Twelve motor coils are joined into three phases by a board behind the winding. This task is its outline and drilling; the copper is laid out separately. Datum: shaft axis, angles from the right, seen from the load end.

- 24 wire ends, 0.72 thick, arrive at 32.2 along and 4.3 to either side of twelve lines, 30° apart from 0°.
- A header with three 1.1 mm pins, 4.2 apart across the radius, centred at radius 26.8 and 120°.
- A low-voltage socket, 4.4 radially by 6.8 across, passes through the board at radius 26.8 and 60°. Its two contacts lie 4 deep in 1.7 mm wire holes that open toward the winding, 1.5 to either side of its middle. They need 8 mm of creepage to live copper.
- A bearing hub, 42 across, passes through the middle.
- The stator slides through a 76 bore, which centres it, past 4 mm wide pins at 270° that reach in to radius 36.6, until the board sits in a 75 bore. It must go in at one angle only.
- 460 V, 3.3 A rms, 9.9 A rms at peak load, beside a hot winding. Hub, bore and pins are earthed metal; live copper needs 3 mm of creepage to them.
- 12,000 a year.

A ring fills the space that hub and bore leave. It is 74.4 mm outside, 0.3 mm clear of the bore, and 44 mm inside, 1 mm clear of the hub. That gives a band 15.2 mm wide. With 3 mm kept free of copper along both edges, and round the notch too, 9.2 mm of it is left for the links, 8.3 mm at the notch and far less at the low-voltage socket.

Etched FR4, 1.6 mm thick, replaces a dozen hand-made wire joints and puts every solder point in a known place. The coil ends enter 24 holes of 0.9 mm and the header's pins three of 1.3 mm.

The low-voltage socket gets a cut-out of 4.6 × 7 mm, so it passes through the board. That alone doesn't keep 460 V from its contacts: all copper must also stay 4 mm from the rims of its wire holes, which with their 4 mm of depth makes 8 mm. The nearest coil holes are 4.8 mm from those rims, so their pads may reach 0.7 mm beyond the hole. Past the socket, copper has only a strip 2.5 mm wide, from radius 31.7 to 34.2, and those pads take up most of it. The links must therefore go round the other way.

At 270° the edge has a single notch, 5 mm wide and cut in to radius 36.3. It clears the pins by 0.5 mm at each side and 0.3 mm in depth. At any other angle the board's edge meets the pins, so header and socket always face the right way. The laminate's grade has to be confirmed by a heat run.

CAD program (CadQuery, mm):

```python
"""Link board. Joins four coils in series for each phase, and the phases in star. No low-voltage copper lies on it"""

from math import atan2, cos, degrees, hypot, radians, sin
import cadquery as cq

TEETH = 12
KEY_GROOVE_FLOOR = 36.3
COIL_LEAD, COIL_HOLE = (32.2, 4.3), 0.9
BOARD_D, BOARD_BORE, BOARD_T, BOARD_NOTCH = 74.4, 44, 1.6, 5
PLUG_R, PHASE_PLUG_AT, SWITCH_PLUG_AT = 26.8, 120, 60
PHASE_PITCH = 4.2
PHASE_HOLE = 1.3
SWITCH_SHELL = (4.4, 6.8, 13)


def polar(r, angle):
    return r * cos(radians(angle)), r * sin(radians(angle))


def turned(point, angle):
    """A point of the XY plane, turned about the origin."""
    return polar(hypot(*point), degrees(atan2(point[1], point[0])) + angle)


TOOTH_ANGLES = [360 / TEETH * k for k in range(TEETH)]
PHASE_WAYS = [-PHASE_PITCH, 0, PHASE_PITCH]


def coil_lead(tooth, side):
    return turned((COIL_LEAD[0], side * COIL_LEAD[1]), TOOTH_ANGLES[tooth])


PHASE_PADS = [turned((PLUG_R, y), PHASE_PLUG_AT) for y in PHASE_WAYS]


def board_blank():
    """Only its notch lets the stator pass the key pins, so header and socket always face the right way."""
    notch = (
        cq.Workplane("XY")
        .center(0, -KEY_GROOVE_FLOOR - 3 / 2)
        .rect(BOARD_NOTCH, 3)
        .extrude(BOARD_T)
        .edges("|Z")
        .fillet(0.5)
    )
    switch_window = (
        cq.Workplane("XY")
        .center(PLUG_R, 0)
        .rect(SWITCH_SHELL[0] + 0.2, SWITCH_SHELL[1] + 0.2)
        .extrude(BOARD_T)
        .edges("|Z")
        .fillet(0.6)
        .rotate((0, 0, 0), (0, 0, 1), SWITCH_PLUG_AT)
    )
    return (
        cq.Workplane("XY")
        .circle(BOARD_D / 2)
        .circle(BOARD_BORE / 2)
        .extrude(BOARD_T)
        .cut(notch)
        .cut(switch_window)
    )


result = (
    board_blank()
    .pushPoints([coil_lead(k, side) for k in range(TEETH) for side in (1, -1)])
    .circle(COIL_HOLE / 2)
    .cutBlind(BOARD_T)
    .pushPoints(PHASE_PADS)
    .circle(PHASE_HOLE / 2)
    .cutBlind(BOARD_T)
)
```
